- Encloses the right-angle gears of a motorcycle speedometer drive; 40,000 a year.
- Heights run from the wheel bearing's face, along the axle.
- Steel sleeve, carrying the axle clamp: 25.05 mm across from 25.8 to 30.94, then a 26 mm head to the fork leg at 32.44.
- Ring gear: 33.5 mm across, up to 25.15; its 32 mm thrust washer bears at 25.8.
- Lip seal 36 x 2.5 mm, outer face at 15.6. A 47 mm disc turns below 15.16.
- Pinion axis: height 22.9, square to the axle, 20.79 mm from it.
- Along that axis from the point nearest the axle: 5.95 mm journal, −13.9 to −7.9; 10.2 mm teeth to 7.9; 9 x 0.5 mm washers at both ends, 0.25 mm total play; bush 11.23 x 4 mm from 8.525.
- Cable plug: flange at 21; 11.8 mm, then 11.1 mm beyond 15.4, with a 1 mm O-ring on a 9.6 mm root at 13.3 to 14.6; M2.5 retaining screw at 16.7.
- Stay within 40 mm of the axle.
- 1.2 N m reaction, 150 N cable pull; salt water and grit.

The shape is a cup crossed by a barrel, with small accurate bores, and 40,000 a year pays for a die. I cast it in zinc. The die parts through the barrel's axis, with 1.5 degrees of draft each way, and a slide forms the barrel's bore.

The barrel is a hexagon, 14.6 mm across its flats. One ridge points away from the cup and gives the M2.5 screw about 2 mm of thread, where a flat has only 1.35 mm of wall.

The bores step down inward: 11.9 mm at the mouth, 11.2 for bush and O-ring, 10.4 round the teeth, 6 for the blind journal. The 0.4 mm ledge stops the bush. The lead-in to the O-ring's seat lies beyond the screw hole, so the ring passes that hole unsqueezed.

The boss ends at 32.34 mm, 0.1 mm short of the sleeve's head, so the casting never takes the axle clamp. At the pinion the seal's shoulder would be a thin fin, so I cut it back.

The model, in CadQuery:

```python
"""Housing."""

from math import cos, hypot, radians, tan
import cadquery as cq

MODULE = 0.6
GEAR_TEETH = 37
GEAR_HELIX = 45
PINION_TEETH = 12
PINION_HELIX = 90 - GEAR_HELIX
PINION_WIDTH = 15.8
GEAR_PITCH_D = MODULE * GEAR_TEETH / cos(radians(GEAR_HELIX))
PINION_PITCH_D = MODULE * PINION_TEETH / cos(radians(PINION_HELIX))
CENTRES = (GEAR_PITCH_D + PINION_PITCH_D) / 2
SLIP = 0.1
EDGE = 0.3
END_PLAY = 0.25
LENGTH = 32.44
RIM_Z, CUP_TOP, BOSS_TOP = 15.6, 27.7, LENGTH - 0.1
CUP_D, CUP_ROUND, BOSS_D, BOSS_ROUND, BLEND, CREASE, DRAFT = 43, 3.5, 28.4, 0.9, 0.8, 0.4, 1.5
HEAD_D, HEAD_Z = 26, LENGTH - 1.5  # the sleeve's steel head is sunk in the boss and takes the clamp load
BARREL_FLATS, BARREL_ROUND, RIDGE_ROUND, DOME_D, DOME_X, MOUTH_X = 14.6, 7, 1.2, 17, -13.5, 21
BARREL_Z = RIM_Z + BARREL_FLATS / 2
RELIEF_D, RELIEF_ANGLE = 33, 40  # the barrel stands above the cup, and is cut back round the boss for the fork leg
CAVITY_D, CEILING_Z = 34.5, 25.8
WINDOW_D, WINDOW_Y = 25, -5.4  # the seal's shoulder is cut back at the pinion, where it would be a thin fin
SHIM_T = 0.5
ROOM_D, ROOM_X = 10.4, (PINION_WIDTH + END_PLAY) / 2 + SHIM_T
SEAT_D, SEAT_X, SEAT_LEAD_IN = 11.2, 14.8, 0.6  # for bush and O-ring; its lead-in lies beyond the set screw's hole
MOUTH_D, MOUTH_EDGE = 11.9, 0.2  # the O-ring, 11.6 across, clears the wall and the set screw's hole
SHAFT_D, TOE_HOLE_X, TOE_DRILL, TOE_DRILL_X = 6, -15, 5.8, -16.5  # the pinion's journals, and its blind bearing
TOE_POINT = TOE_DRILL / 2 * tan(radians(20))  # left by a 140 degree drill
SCREW_D = 2.5
SCREW_X = 16.7
JOURNAL_D = 25
SEAL_D = 36
SEAL_SEAT = 2.6
BARREL = (0, -CENTRES, BARREL_Z)


def slope(height):
    return height * tan(radians(DRAFT))


def barrel_body():
    """A hexagon with a domed end, rounded on the side of the cup."""
    hexagon = (
        cq.Workplane("YZ", origin=BARREL)
        .workplane(offset=DOME_X - DOME_D)
        .polygon(6, BARREL_FLATS / cos(radians(30)))
        .extrude(MOUTH_X - DOME_X + DOME_D)
        .edges(">Y")
        .fillet(BARREL_ROUND)
        .edges("<Y")
        .fillet(RIDGE_ROUND)
    )
    r = DOME_D / 2
    dome = (
        cq.Workplane("XZ", origin=BARREL)
        .moveTo(DOME_X - r, 0)
        .threePointArc((DOME_X - r * cos(radians(45)), -r * cos(radians(45))), (DOME_X, -r))
        .lineTo(MOUTH_X, -r)
        .lineTo(MOUTH_X, 0)
        .close()
        .revolve(360, (0, 0, 0), (1, 0, 0))
    )
    return hexagon.intersect(dome)


def in_crease(edge):
    """Whether an edge is one where the barrel leaves the cup."""
    c = edge.Center()
    return hypot(c.x, c.y) < CUP_D / 2 and c.y < -CENTRES / 2 and RIM_Z + EDGE < c.z < CUP_TOP + EDGE


def housing_body():
    """The outside of the casting: cup, boss and barrel, drafted both ways from the barrel's axis."""
    shoulder = (CUP_D / 2 - slope(CUP_TOP - BARREL_Z), CUP_TOP)
    foot, root, crown = (RELIEF_D / 2, CUP_TOP), (BOSS_D / 2, CUP_TOP), (BOSS_D / 2 - slope(BOSS_TOP - CUP_TOP), BOSS_TOP)
    cup = (
        cq.Workplane("XZ")
        .polyline([(0, RIM_Z), (CUP_D / 2 - slope(BARREL_Z - RIM_Z), RIM_Z), (CUP_D / 2, BARREL_Z), shoulder, (0, CUP_TOP)])
        .close()
        .revolve(360, (0, 0, 0), (0, 1, 0))
        .edges(">Z")
        .fillet(CUP_ROUND)
    )
    body = cup.union(barrel_body()).edges().filter(in_crease).fillet(CREASE)
    boss = cq.Workplane("XY", origin=(0, 0, CUP_TOP)).circle(BOSS_D / 2 + BLEND).extrude(BOSS_TOP - CUP_TOP)
    flare = (RELIEF_D / 2 + (LENGTH - CUP_TOP) * tan(radians(RELIEF_ANGLE)), LENGTH)
    relief = (
        cq.Workplane("XZ")
        .polyline([root, foot, flare, (0, LENGTH), (0, BOSS_TOP), crown])
        .close()
        .revolve(360, (0, 0, 0), (0, 1, 0))
        .edges("<Z")
        .fillet(BLEND)
        .edges(cq.selectors.NearestToPointSelector((0, 0, BOSS_TOP)))
        .fillet(BOSS_ROUND)
    )
    return body.union(boss).cut(relief)


def cup_bores():
    """The seal's seat, the gear's cavity, the journal and the seat of the sleeve's head."""
    head_r = (HEAD_D + SLIP) / 2
    bores = (
        cq.Workplane("XZ")
        .polyline([
            (0, RIM_Z),
            (SEAL_D / 2 + EDGE, RIM_Z),
            (SEAL_D / 2, RIM_Z + EDGE),
            (SEAL_D / 2, RIM_Z + SEAL_SEAT),
            (CAVITY_D / 2, RIM_Z + SEAL_SEAT),
            (CAVITY_D / 2, CEILING_Z),
            (JOURNAL_D / 2, CEILING_Z),
            (JOURNAL_D / 2, HEAD_Z),
            (head_r, HEAD_Z),
            (head_r + slope(BOSS_TOP - HEAD_Z), BOSS_TOP),
            (0, BOSS_TOP),
        ])
        .close()
        .revolve(360, (0, 0, 0), (0, 1, 0))
    )
    window = cq.Workplane("XY", origin=(0, WINDOW_Y, RIM_Z)).circle(WINDOW_D / 2).extrude(BARREL_Z - RIM_Z)
    return bores.union(window)


def barrel_bores():
    bores = (
        cq.Workplane("XY", origin=BARREL)
        .polyline([
            (MOUTH_X, 0),
            (MOUTH_X, MOUTH_D / 2 + MOUTH_EDGE),
            (MOUTH_X - MOUTH_EDGE, MOUTH_D / 2),
            (SEAT_X + SEAT_LEAD_IN, MOUTH_D / 2),
            (SEAT_X, SEAT_D / 2),
            (ROOM_X, SEAT_D / 2),
            (ROOM_X, ROOM_D / 2),
            (-ROOM_X, ROOM_D / 2),
            (-ROOM_X, SHAFT_D / 2),
            (TOE_HOLE_X, SHAFT_D / 2),
            (TOE_HOLE_X, TOE_DRILL / 2),
            (TOE_DRILL_X, TOE_DRILL / 2),
            (TOE_DRILL_X - TOE_POINT, 0),
        ])
        .close()
        .revolve(360, (0, 0, 0), (1, 0, 0))
    )
    screw = cq.Workplane("XZ", origin=(SCREW_X, -CENTRES, BARREL_Z)).circle(SCREW_D / 2).extrude(DOME_D)
    return bores.union(screw)


result = housing_body().cut(cup_bores()).cut(barrel_bores())
```
